Two beams of a robot gripper run side by side, and need ties near their ends that keep them parallel. Each beam is a pair of 50 x 30 mm steel tubes, lying flat one over the other: the upper from 20 to 50 mm below the tool face, the lower from 90 to 120 mm. The beams' inner faces are 634 mm apart.

The worst-placed tie also carries a 12 mm thick, 120 mm wide lug, welded under its middle. Two 6 mm gussets, 104 mm apart, join the lug to the tie's underside and to its outer side. Two air cylinders are bolted to the lug. Each pushes with 1,650 N along the beams, one 130 mm and the other 217 mm below the tie's centre line, and both can push the same way at once. The forces reverse every cycle.

Everything is welded and then painted. Mass counts, because the robot lifts it. 800 a year, one design for all places.

The lug twists the tie as well as bending it, so a closed section is the natural choice. An open channel of the same weight would twist far more. We take S235 box tube, 60 x 80 x 3 mm, stood on edge and sawn to 634 mm.

Its 80 mm height is set by the beams. Centred between their tubes, it overlaps the upper and the lower one by 20 mm each, so it is welded to both and keeps each beam from rolling. The 60 mm width gives the lug's weld room on both sides.

Each half carries half of 1,650 N x (0.130 + 0.217) m, about 286 N m, which makes 11 MPa of shear in the wall. Sideways bending is 3,300 x 0.634 / 4 = 523 N m, or 35 MPa. At the tie's underside the lug's moment is 1,650 x (0.090 + 0.177) = 440 N m. The 3 mm underside alone would bend far past yield under it, so the gussets must carry it into the side wall. Twist and bending alone would allow a thinner wall, but the lug and gussets load it locally, and 3 mm matches the beams' own wall for welding. Square ends need no fitting.

CAD program (build123d, mm):

```python
"""Cross tube. z runs along it from one sawn end, x along the beams and y upward; the origin is on its centre line, 70 mm below the tool face."""

import math
from collections import namedtuple
from functools import cache
from build123d import *

Z = Vector(0, 0, 1)
NEAR, FAR = SIDES = (-1, 1)
stock = 4
pocket_corner = 10
beam_x = 342
beam_w = 50
chord_h = 30
beam_wall = 3
cross_w = 60
cross_h = 80


def up(z):
    return Pos(0, 0, z)


def spin(angle):
    return Rot(0, 0, angle)


def outline(corners):
    """A face through corners (x, y) or (x, y, radius)."""
    area = sum(a[0] * b[1] - b[0] * a[1] for a, b in zip(corners, corners[1:] + corners[:1]))
    face = Face(Wire.make_polygon([c[:2] for c in (corners if area > 0 else corners[::-1])]))
    for x, y, radius in (c for c in corners if len(c) == 3):
        face = face.fillet_2d(radius, [face.vertices().sort_by_distance((x, y, 0))[0]])
    return face


def oblong(x0, x1, y0, y1, radius=0):
    return outline([(x, y, radius) if radius else (x, y) for x, y in ((x0, y0), (x1, y0), (x1, y1), (x0, y1))])


def square(w, h, radius=0):
    return oblong(-w / 2, w / 2, -h / 2, h / 2, radius)


def disc(d):
    return Face(Wire.make_circle(d / 2))


def half_section(corners):
    """The sketch of a round piece, from corners (radius, z)."""
    return Plane.XZ * outline(corners)


def rod(d, z0, z1, place=Pos()):
    return place * up(z0) * Solid.make_cylinder(d / 2, z1 - z0)


def prism(face, z0, z1, place=Pos(), taper=0):
    solid = Solid.extrude_taper(face, Z * (z1 - z0), taper) if taper else Solid.extrude(face, Z * (z1 - z0))
    return place * up(z0) * solid


def box_tube(w, h, wall):
    return square(w, h, 2 * wall) - square(w - 2 * wall, h - 2 * wall, wall)


@cache
def cutter(kind, d, depth, lead, pitch, length):
    r, over, point = d / 2, stock + 2, math.tan(math.radians(20)) * (d < 26)
    if kind == "keyseat":
        with BuildSketch() as slot:
            SlotOverall(length, d)
        return prism(slot.face(), -depth, 1)
    if kind == "pocket":
        return prism(square(length, d, pocket_corner), -depth, over)
    if kind == "back":
        return rod(d, -depth - over, -depth)
    if kind == "groove":
        return rod(d, -depth, 0)
    if kind == "flat" and depth:
        return prism(square(d, depth), 0, over)
    if kind == "spigot":
        corners = [(r, 0), (r + 70, 0), (r + 70, depth + over), (r - 1, depth + over), (r - 1, depth), (r, depth - 1)]
    elif kind == "tap":
        core, drilled = r - pitch / 2, depth + 2 * pitch
        corners = [(0, 0.5), (r, 0.5), (r, -depth), (core, -depth), (core, -drilled), (0, -drilled - point * core)]
    elif kind == "ream":
        corners = [(0, 0.5), (r, 0.5), (r, -depth), (r - 0.1, -depth), (r - 0.1, -depth - 1), (0, -depth - 1 - point * r)]
    elif kind == "hole":
        corners = [(0, 0.5), (r, 0.5), (r, -depth - 0.5), (0, -depth - 0.5)]
    else:
        corners = [(0, over), (r + lead, over), *([(r + lead, 0), (r, -lead)] if lead else []), (r, -depth), (0, -depth)]
    return Solid.revolve(half_section(corners), 360, Axis.Z)


def machine(cuts):
    """Takes the features out of the part that is being built."""
    for kind in dict.fromkeys(c.kind for c in cuts):
        add([c.place * cutter(c.kind, c.d, c.depth, c.lead, c.pitch, c.length) for c in cuts if c.kind == kind], mode=Mode.SUBTRACT)


Bar = namedtuple("Bar", "kind w h wall length cuts mitres", defaults=([], (0, 0)))


def bar_section(bar):
    if bar.kind == "box":
        return box_tube(bar.w, bar.h, bar.wall)
    if bar.kind == "tube":
        return disc(bar.w) - disc(bar.w - 2 * bar.wall)
    if bar.kind == "round":
        return disc(bar.w)
    if bar.kind == "angle":
        return oblong(0, bar.w, 0, bar.h) - oblong(bar.wall, bar.w + 1, bar.wall, bar.h + 1)
    if bar.kind == "channel":
        return oblong(-bar.w / 2, bar.w / 2, 0, bar.h) - oblong(bar.wall - bar.w / 2, bar.w / 2 - bar.wall, bar.wall, bar.h + 1)
    if bar.kind == "extrusion":
        return (square(bar.w, bar.h) & spin(45) * square(82, 82)).face() - [Pos(0, s * 19) * square(bar.w - 2 * bar.wall, 14) for s in SIDES]
    return square(bar.w, bar.h)


cross_chord = Bar("box", beam_w, chord_h, beam_wall, 2 * beam_x - beam_w)
cross_tube = Bar("box", cross_w, cross_h, 3, cross_chord.length)
bar = cross_tube

with BuildPart() as piece:
    extrude(up(-bar.w) * bar_section(bar), bar.length + 2 * bar.w, dir=Z)
    for z, mitre, keep in ((0, bar.mitres[0], Keep.TOP), (bar.length, bar.mitres[1], Keep.BOTTOM)):
        split(bisect_by=Plane(up(z) * Rot(0, -mitre, 0)), keep=keep)
    machine(bar.cuts)

result = piece.part
```
